We need 240 of these a year, six per machine. Each carries one end of a pivot pin in the side wall of a square steel tube, on a hand-guided lifting arm.

Measure from the seat, a shim on the tube's outer face, and go inwards. The wall has a 32 mm hole and is 5 or 10 mm thick, plus the 0.5 mm shim. The pin is 25 mm in diameter, ends 6.5 mm in, and has an M10 thread in its end. The inner ring of a tapered roller bearing, 25 mm bore, faces you 13.5 mm in. The two collars of a pin must clamp the inner rings and the spacer between them, without play.

Up to 12 kN passes from pin to wall at each end. The pin doesn't turn in the collar. Air tubes hang nearby, so nothing outside should catch them.

Clamping has to go through the bearing's inner ring, so the collar is a stepped plug. Its nose runs 13.5 in from the seat and presses on the ring, while a 38 flange, 4 thick, sits on the shim.

The 25 socket is 8 deep. Its floor lies 5.5 in, 1 short of the pin's end, so the M10 screw draws the collar onto the ring and never bottoms on the pin. The screw is countersunk and the flange's rim chamfered, which leaves nothing for a tube to catch on.

After chamfers the pin bears on 5.5 of socket: 12,000 / (25 × 5.5) = 87 MPa, easy for C45. In the 5 mm wall it is 75 MPa. The collar is turned from bar, with nose and socket in one chucking so that the pin runs true to the hole. The body is 0.04 under the hole for a sliding fit.

The model, in CadQuery:

```python
"""Pivot collar. z = 0 lies on the shim; the nose clamps the bearing's inner ring."""

import cadquery as cq

CLEAR = {3: 3.4, 4: 4.5, 5: 5.5, 6: 6.6, 8: 9, 10: 11, 12: 13.5, 16: 18}
CSK_D = 22.4  # ISO 10642 M10
SLIDE = 0.04
PIVOT_BEARING = (25, 62, 18.25, 17, 15)
MAST_W = 90
BOSS_L = 64
PIN_D = PIVOT_BEARING[0]
PIN_L = 78
COLLAR_D, COLLAR_FLANGE_D, COLLAR_FLANGE_T = 32, 38, 4
SHIM, PIN_SHORT = 0.5, 1  # shims are peeled to suit the tube; the pins end short, so that their screws clamp the inner rings
PIVOT_FACE = MAST_W / 2 + SHIM

nose, floor, body = BOSS_L / 2 - PIVOT_FACE, PIN_L / 2 + PIN_SHORT - PIVOT_FACE, COLLAR_D - SLIDE
collar = (
    cq.Workplane("XZ")
    .polyline([
        (0, floor), (PIN_D / 2, floor), (PIN_D / 2, nose), (body / 2, nose), (body / 2, 0), (COLLAR_FLANGE_D / 2, 0),
        (COLLAR_FLANGE_D / 2, COLLAR_FLANGE_T), (0, COLLAR_FLANGE_T),
    ])
    .close()
    .revolve(360, (0, 0, 0), (0, 1, 0))
    .faces("<Z").edges().chamfer(0.5)
    .faces(">Z").edges("%CIRCLE").chamfer(1)
    .faces(">Z").workplane(origin=(0, 0, COLLAR_FLANGE_T))
    .cskHole(CLEAR[10], CSK_D, 90)
)

result = collar
```
